A fan draws cooling air up through the underside of a bench instrument. This part holds the dust filter there, and users take it off to wash the filter.
- Datum: middle of the intake, on the underside. The intake's slots lie within 45 mm of it and have about 3,900 mm² of opening.
- Hold a foam filter 98 x 98 x 8 mm, squeezed to 6 mm, against the underside.
- Two slots in the 3.5 mm floor of the housing are there to hold the part. They are centred 52 mm to the left and right, 3.5 mm wide that way and 13 mm long.
- The bench is 13 mm below the underside, and air must still get in from the sides.
- Off and on by hand, without tools or loose pieces.
- Washed with water, wiped with 70% ethanol.
- Yearly need: 1,000.

This is a shallow tray with its own snaps, so I mould it in ABS, which is tough enough to flex. The tray is 104 mm square and 8 mm deep, with 2 mm walls and floor. The 6 mm left inside squeezes the filter as asked.

It ends 5 mm above the bench. That gap, about 2,000 mm² round the edge, is the narrowest place for the air. The floor's 22 slots of 40 x 4.5 mm give 3,900 mm², as much as the intake, and more would bring little.

Two slits free each snap arm from the wall, so it can bend from the floor up. An arm is 12 mm wide, about 1.55 mm thick and 10.3 mm long to its barb. It bends 0.66 mm to pass the slot: 1.5 x 1.55 x 0.66 / 10.3² = 1.4% strain, which ABS stands repeatedly. The barbs slope on both sides, so a straight pull releases them. I expect 20 to 30 N a side, still to be tested. The barbs need no slides in the mould.

CAD program (build123d, mm):

```python
"""Filter cover."""

from build123d import *

UP = (0, 0, 1)
DOWN = (0, 0, -1)
RIGHT = (1, 0, 0)
ADD = Mode.ADD
CUT = Mode.SUBTRACT
wall = 3.5
filter_size = 104


def span(middle, size):
    return middle - size / 2, middle + size / 2


def grown(ends, by):
    return ends[0] - by, ends[1] + by


def block(x, y, z, r=0, angle=0, mode=ADD, at=((0, 0),)):
    """A rectangle with corners r, extruded from z[0] to z[1] and narrowing by the draft angle; one at each offset."""
    plane = Plane((sum(x) / 2, sum(y) / 2, z[0]), RIGHT, UP if z[1] > z[0] else DOWN)
    with BuildPart() as part:
        with BuildSketch(plane):
            RectangleRounded(x[1] - x[0], y[1] - y[0], r) if r else Rectangle(x[1] - x[0], y[1] - y[0])
        extrude(amount=abs(z[1] - z[0]))
        if angle:
            draft(part.faces() - part.faces().filter_by(Axis.Z), plane, angle)
    with Locations(*at):
        add(part.part, mode=mode)


def prism(plane, corners, extent, mode=ADD):
    """A polygon of (u, v) or (u, v, radius), extruded along the plane's normal."""
    with BuildSketch(plane.offset(extent[0])) as profile:
        Polygon(*[c[:2] for c in corners], align=None)
        for u, v, r in (c for c in corners if len(c) > 2):
            fillet(profile.vertices().sort_by_distance((u, v))[0], r)
    extrude(profile.sketch, extent[1] - extent[0], dir=plane.z_dir, mode=mode)


half, floor = filter_size / 2, 2
with BuildPart() as part:
    block((-half, half), (-half, half), (0, -8), 5, 1)
    block(grown((-half, half), -2), grown((-half, half), -2), (0, floor - 8), 3, 1, CUT)
    block(span(0, 40), span(0, 4.5), (floor - 8, -8), 2, mode=CUT, at=[(x, y) for x in (-22, 22) for y in range(-40, 41, 8)])
    for way in (1, -1):  # snap arms, freed from the wall by two slits; the barbs ramp both ways, so that the cover pulls off for washing
        block(span(way * half, 6), (-7.5, 7.5), (0, floor - 8), angle=1, mode=CUT)
        arm = [(half - 3, -8), (half + 1.5, -8), (half + 1.6, wall - 0.1), (half + 2.4, wall + 0.5), (half + 2.4, wall + 1.1), (half + 1.1, wall + 3.6), (half + 0.2, wall + 3.6), (half - 0.1, floor - 8), (half - 3, floor - 8)]
        prism(Plane.XZ, [(way * x, z) for x, z in arm], (-6, 6))

result = part.part
```
